Please design the wall that closes one side of an octagonal drone hub. It carries no structural load, but keeps spray and fingers away from live busbars at 67 V and lets cooling air through.

Take the arm's axis as datum. The hub's plates have their inner faces 33 above and 82 below it. Both are 3 thick, with slots 2.4 wide and 32.4 long centred 70 to each side. A 55 mm arm tube passes through at the datum. A grommet for a 20 mm hole in 2 mm sheet, for a battery lead, sits 108 to one side and 58 down.

Two foam filter pads, 50 wide and 42 high, go behind the air openings, centred 62 to each side and 5 up. The walls next to it stand at 45 degrees, and all mid-planes are 306 from the hub's centre. Yearly need: 400.

With no load to carry and live copper behind it, the wall should insulate. I use 2 mm phenolic laminate, routed flat, which also suits the grommet.

It is 251 wide, just short of the 252.7 that the octagon measures at the panel's inner face, so neighbours don't touch at the corners. Height is the full 115 between the plates. Two tabs on each long edge, 30 wide and 2.8 high, drop into the slots and end 0.2 under the plates' outer faces. The wall therefore needs no screws. A router leaves a radius in an inside corner, so a 3.4 relief beside each tab lets the edge seat flat.

The arm's hole is 56, half a millimetre clear all round. Air passes through three slots of 40 x 6 on each side, about 1,400 mm² in all. The pads overlap each group by 5 all round, which leaves a rim to glue.

The part in build123d (millimetres):

```python
"""Side panel. Flat: x across the arm, y up."""

from build123d import *

INNER_D = 55
HUB_TOP, HUB_FLOOR = 33, -82  # the inner faces of the two plates
PANEL_W = 251
PANEL_T = 2
TAB_Y = 70
TAB_W = 30
TAB_H = 2.8
TAB_RELIEF = 3.4
VENT_Y, VENT_L, VENT_W, VENT_Z = 62, 40, 6, (18, 5, -8)
PORT_Y, PORT_Z, PORT_D = 108, -58, 20  # battery leads
UP = (Align.CENTER, Align.MIN)
SIDES = (1, -1)


def holes(points, d):
    with Locations(*points):
        Circle(d / 2, mode=Mode.SUBTRACT)


with BuildPart() as part:
    with BuildSketch():
        with Locations((0, HUB_FLOOR)):
            Rectangle(PANEL_W, HUB_TOP - HUB_FLOOR, align=UP)
        with Locations(*[(s * TAB_Y, HUB_FLOOR - TAB_H) for s in SIDES]):
            Rectangle(TAB_W, HUB_TOP - HUB_FLOOR + 2 * TAB_H, align=UP)
        holes([(s * TAB_Y + t * (TAB_W + TAB_RELIEF) / 2, z) for s in SIDES for t in SIDES for z in (HUB_TOP, HUB_FLOOR)], TAB_RELIEF)
        holes([(0, 0)], INNER_D + 1)
        holes([(PORT_Y, PORT_Z)], PORT_D)
        with Locations(*[(s * VENT_Y, z) for s in SIDES for z in VENT_Z]):
            SlotOverall(VENT_L, VENT_W, mode=Mode.SUBTRACT)
    extrude(amount=PANEL_T)

result = part.part
```
